A robot's cast base has a cable room that is open underneath. This part closes it, so that the loops of cable inside don't hang onto the shop floor.

- The opening is round, 570 mm across. Round it lies a machined ring face, 8 mm above the floor, with room for a part up to 626 mm across.
- Six M5 threads are spaced evenly on a 594 mm circle in that face.
- Everything, screw heads included, must stay off the floor.
- Water and oil drip down a cable sleeve of 80 mm bore in the middle of the room and must not collect.
- It carries only the weight of some cables, and comes off from below for service.
- 300 a year.

Only 8 mm lies between the seat and the floor, so the part has to be flat and thin. I take a laser-cut disc of 3 mm mild steel, powder coated against the damp floor. With low button heads of 2.75 mm under it, 2.25 mm stays free.

The disc is 614 mm across. It overlaps the opening by about 22 mm all round and leaves 7 mm of metal outside the screw holes, yet stays inside the 626 mm room. The six holes are 5.5 mm, for M5.

A single 10 mm hole in the centre, under the sleeve, wouldn't keep the disc dry. Most drips from the 80 mm bore would land beside it, and on a flat disc water stands about 3 mm deep before it runs off. So the drain is a field of 91 holes of 10 mm, 14 mm from centre to centre. The 4 mm of metal between neighbours is too narrow for a puddle. The field is a hexagon, 131 mm across its flats and 150 mm across its corners, wider than the bore because some of the water also runs out along the cables. There are no bends, ribs or threads, so the piece is finished when it leaves the laser and the coating line.

The part in CadQuery (millimetres):

```python
"""Floor cover. The face that bears on the base lies at z = 0, and z points down to the floor."""

import math
import cadquery as cq

CLEARANCE = {3: 3.4, 4: 4.5, 5: 5.5, 6: 6.6, 8: 9, 10: 11, 12: 13.5, 16: 17.5}

COVER_SHEET = 3

# The drain under the cable sleeve: a hexagon of holes, in rings round the middle one
DRAIN_HOLE, DRAIN_PITCH, DRAIN_RINGS = 10, 14, 5
DRAIN_STEPS = range(-DRAIN_RINGS, DRAIN_RINGS + 1)
DRAIN_SPOTS = [
    (DRAIN_PITCH * (i + j / 2), DRAIN_PITCH * j * math.sqrt(0.75))
    for i in DRAIN_STEPS
    for j in DRAIN_STEPS
    if abs(i + j) <= DRAIN_RINGS
]

result = (
    cq.Workplane("XY")
    .circle(614 / 2)
    .polarArray(594 / 2, 0, 360, 6)
    .circle(CLEARANCE[5] / 2)
    .extrude(COVER_SHEET)
    .faces(">Z")
    .workplane(origin=(0, 0, 0))
    .pushPoints(DRAIN_SPOTS)
    .hole(DRAIN_HOLE)
)
```
